- Upper plate of a six-legged rover's body; 5 a year, dry indoor use.
- Datum: body centre. Six hip axes at radius 160, at 30° and every 60°.
- At each hip a servo's collar (13 diameter) and gear cap (10 diameter, 8 further in) stand 1.6 high in the plate. The servo must slide out sideways, away from the centre.
- Twelve M3 spacers below, 22 inward of each hip axis and 18 to either side.
- Thirteen M3 deck posts above: (±19, ±88), (±86, ±28), (67, ±60), (−113, 0), (76.3, 92.2), (41.7, 112.2).
- Side panels, on any side: 3.5 mm screws 137 out, ±29 along.
- Plugs of circuit boards, 71 out at 60°, 180° and 300°, are reached from above.
- Users bolt on instruments with M3.
- Loads: 16 N on the posts; 70 N inward at a collar.
- Room: 155.5 to each flat, 25 round each hip axis.

The plate ties six hips together and must open in many places, so it is one flat laser-cut sheet of aluminium 5052, 2 mm thick. A servo's 70 N on its gear cap, 10 × 1.3 mm above the chamfer of the lower edge, is under 6 MPa.

The outline is a hexagon 310 mm across flats, with a 20 mm radius round each hip axis.

A hexagonal opening of 156 mm across flats uncovers the plugs, which stand 7 mm inside its edge. It also saves about 110 g. The nearest deck posts keep more than 5 mm of metal between hole and opening.

Square laser-cut edges are too sharp where hands and leads pass through the opening. The plate's rim, the opening and the holes that may stay open, which are the spare ones and the panels', are therefore chamfered 0.3 mm on both faces after cutting.

Each hip has an opening with 0.2 mm round collar and gear cap. From it a slot of 13.4 mm runs out through the rim, so the servo leaves sideways while the plate stays on. The inner side stays closed, and that is where collar and gear cap press.

All six sides have panel holes, so a panel can move. The spare 3.4 mm holes for instruments repeat on each side, and are left out within 10 mm of a post.

The part in build123d (millimetres):

```python
"""Top plate."""

import math
from build123d import *

def turned(point, angle):
    return tuple(Vector(point).rotate(Axis.Z, angle))[:2]


M3_FREE = 3.4
COLLAR_D = 13
GEAR_CAP_D = 10
GEAR_CAP_X = -8
BODY_APOTHEM = 155
PLATE = 2
OPENING = 78
CORNER_R = 20
EDGE_BREAK = 0.3  # chamfer on both faces, for hands and leads
HIP_R = 160
SPACER_AT = [(-22, -18), (-22, 18)]  # from each hip axis
GRID = [(85, 0), (105, -29), (105, 0), (105, 29), (136, 0)]  # spare holes of each side: outward, along
PANEL_SCREW_R = 137
PANEL_SCREW_Y = 29
PANEL_HOLE = 3.8
SHORT_POSTS = [(19, -88), (19, 88), (86, -28), (86, 28)]
TALL_POSTS = [(67, -60), (67, 60), (-19, -88), (-19, 88)]
BOX_POSTS = [(-86, -28), (-86, 28), (-113, 0)]
STOP_SIDE = 60
STOP_R = 118
STOP_POST_Y = 20
STOP_POSTS = [turned((STOP_R, y), STOP_SIDE) for y in (-STOP_POST_Y, STOP_POST_Y)]
PANEL_HOLES = [turned((PANEL_SCREW_R, y), a) for a in range(0, 360, 60) for y in (-PANEL_SCREW_Y, PANEL_SCREW_Y)]
HIP_BEARINGS = range(30, 360, 60)
BODY_SPACERS = [turned((HIP_R + x, y), a) for a in HIP_BEARINGS for x, y in SPACER_AT]
DECK_POSTS = SHORT_POSTS + TALL_POSTS + STOP_POSTS + BOX_POSTS
SPARE_GRID = [p for p in (turned(g, a) for a in range(0, 360, 60) for g in GRID) if min(math.dist(p, q) for q in DECK_POSTS) > 10]


def bevelled(draw, way=1, corner=0):
    """A solid as thick as the plate, with the chamfer at both faces: wider there if it is cut out, narrower (way = -1) if it is metal.
    `draw` draws its outline, grown by what it is given."""
    with BuildPart(mode=Mode.PRIVATE) as solid:
        for z, bevel in ((0, EDGE_BREAK), (EDGE_BREAK, 0), (PLATE - EDGE_BREAK, 0), (PLATE, EDGE_BREAK)):
            with BuildSketch(Plane.XY.offset(z)) as outline:
                draw(way * bevel)
                if corner:
                    fillet(outline.vertices(), corner + way * bevel)
        loft(ruled=True)
    return solid.part


hexagon = bevelled(lambda grow: RegularPolygon(BODY_APOTHEM + grow, 6, major_radius=False, rotation=30), way=-1)
hip_corner = bevelled(lambda grow: Circle(CORNER_R + grow), way=-1)
hatch = bevelled(lambda grow: RegularPolygon(OPENING + grow, 6, major_radius=False, rotation=30), corner=3)
collar_slot = bevelled(lambda grow: SlotCenterToCenter(2 * CORNER_R, COLLAR_D + 0.4 + 2 * grow))
gear_cap_hole = bevelled(lambda grow: Circle(GEAR_CAP_D / 2 + 0.2 + grow))
panel_hole = bevelled(lambda grow: Circle(PANEL_HOLE / 2 + grow))
spare_hole = bevelled(lambda grow: Circle(M3_FREE / 2 + grow))

with BuildPart() as plate:
    add(hexagon)
    with PolarLocations(HIP_R, 6, 30):
        add(hip_corner)
    add(hatch, mode=Mode.SUBTRACT)
    with PolarLocations(HIP_R + CORNER_R, 6, 30):
        add(collar_slot, mode=Mode.SUBTRACT)  # its inner end lies round the collar; a servo slides out here
    with PolarLocations(HIP_R + GEAR_CAP_X, 6, 30):
        add(gear_cap_hole, mode=Mode.SUBTRACT)
    with Locations(*PANEL_HOLES):
        add(panel_hole, mode=Mode.SUBTRACT)
    with Locations(*SPARE_GRID):
        add(spare_hole, mode=Mode.SUBTRACT)
    with Locations(*BODY_SPACERS, *DECK_POSTS):  # always filled, so they stay square
        Hole(M3_FREE / 2)

result = plate.part
```
